An operator sets a 25-slot wafer cassette on a stand inside a packing machine. This is the surface it rests on. Datum: middle of the stand, top face; x toward the wafer gripper, in mm.

- The cassette's H-bar, 12.7 × 136, lies along y between the cassette's two side rails, with its middle at x = −20. Four tapered pegs of 10 diameter, on M5 studs 10 long, locate it at the bar's ends with 0.2 play.
- Two uprights below, each 190 along x, from y = 97 to 147 and mirrored, with M5 threads at (±70, ±122). Each has two outer ribs, 32 wide and 10 proud.
- A seat sensor on an M5 stud, 8 long, stands at (−20, 128).
- The operator's fingers reach under the cassette's back, at x = −95.
- Load 30 N; sag under 0.1.
- It must not charge the wafers or mark the cassette.
- Yearly quantity: 12.

Metal would drain charge too, but could mark the cassette's plastic. The top is therefore acetal, ordered in a static-dissipative grade, and milled from plate: 190 × 294 × 15 mm.

Between the uprights it spans 194 mm. The finger recess leaves it 170 mm wide there, and the dissipative grade is only about half as stiff as plain acetal, some 1,400 MPa. With 30 N in the middle it sags 30 × 194³ / (48 × 1,400 × 47,800) = 0.07 mm, under the 0.1 allowed. Fifteen millimetres also hold the full 10 mm of the pegs' studs.

The peg threads lie 22.9 mm apart across the bar and 125.8 along it: the bar's size plus or minus one peg diameter and the 0.2 mm play. All four and the sensor's thread are made in one set-up, so the pegs stand true to one another.

At the back, a recess 20 mm deep and 136 wide makes room for the fingers. The two edges over the uprights are cut back 10 mm between the ribs, so the top follows the uprights' outline. Screw heads are sunk 6 mm, below the cassette.

The part in FreeCAD (millimetres):

```python
"""Stand top."""

import FreeCAD as App
import Part
from FreeCAD import Vector

CLEAR = {3: 3.4, 4: 4.5, 5: 5.5, 6: 6.6, 8: 9}
SINK = {3: 6.5, 4: 7.8, 5: 9.5, 6: 11, 8: 14}
UP = Vector(0, 0, 1)


def pm(a, middle=0):
    return (middle - a, middle + a)


def grid(xs, ys, zs=0):
    xs, ys, zs = (v if isinstance(v, (tuple, list, range)) else (v,) for v in (xs, ys, zs))
    return [Vector(x, y, z) for x in xs for y in ys for z in zs]


def block(xs, ys, zs, r=0):
    """A box between these limits; r rounds its upright edges."""
    box = Part.makeBox(xs[1] - xs[0], ys[1] - ys[0], zs[1] - zs[0], Vector(xs[0], ys[0], zs[0]))
    if r:
        upright = [e for e in box.Edges if e.BoundBox.ZLength > (zs[1] - zs[0]) / 2]
        box = box.makeFillet(r, upright)
    return box


def drill(part, points, way, d, depth):
    """Holes into the face that looks that way."""
    for p in points:
        part = part.cut(Part.makeCylinder(d / 2, depth, p, way * -1))
    return part


def clear(part, points, way, m, depth, sink=0):
    part = drill(part, points, way, CLEAR[m], depth)
    if sink:
        part = drill(part, points, way, SINK[m], sink)
    return part


H_BAR_W = 12.7
H_BAR_L = 136
STAND_W = 190
STAND_TOP_T = 15
STAND_CHEEK_Y, STAND_CHEEK_T, STAND_RIB_W, STAND_RIB_H = 97, 50, 32, 10
STAND_BOLTS = grid(pm(70), STAND_CHEEK_T / 2)
CASSETTE_X = -20
PEG_D = 10
PEG_PLAY = 0.2
PEGS = grid(pm((H_BAR_W + PEG_D + PEG_PLAY) / 2, CASSETTE_X), pm((H_BAR_L - PEG_D - PEG_PLAY) / 2))  # one in each corner between the bar and the rails
CASSETTE_SENSOR = Vector(CASSETTE_X, 128, 0)  # its beam passes under a cassette that is not seated


def both_sides(points):
    points = [p + Vector(0, STAND_CHEEK_Y, 0) for p in points]
    return points + [Vector(-p.x, -p.y, p.z) for p in points]


h, far = STAND_W / 2, STAND_CHEEK_Y + STAND_CHEEK_T
part = block(pm(h), pm(far), (-STAND_TOP_T, 0))
for y in pm(far):
    part = part.cut(block(pm(h - STAND_RIB_W), pm(STAND_RIB_H, y), (-STAND_TOP_T, 0), r=6))
part = part.cut(block(pm(20, -h), pm(H_BAR_L / 2), (-STAND_TOP_T, 0), r=10))  # room for the fingers under the cassette's back
part = clear(part, both_sides(STAND_BOLTS), UP, 5, STAND_TOP_T, 6)
part = drill(part, PEGS + [CASSETTE_SENSOR], UP, 5, STAND_TOP_T)

result = part
Part.show(result)
```
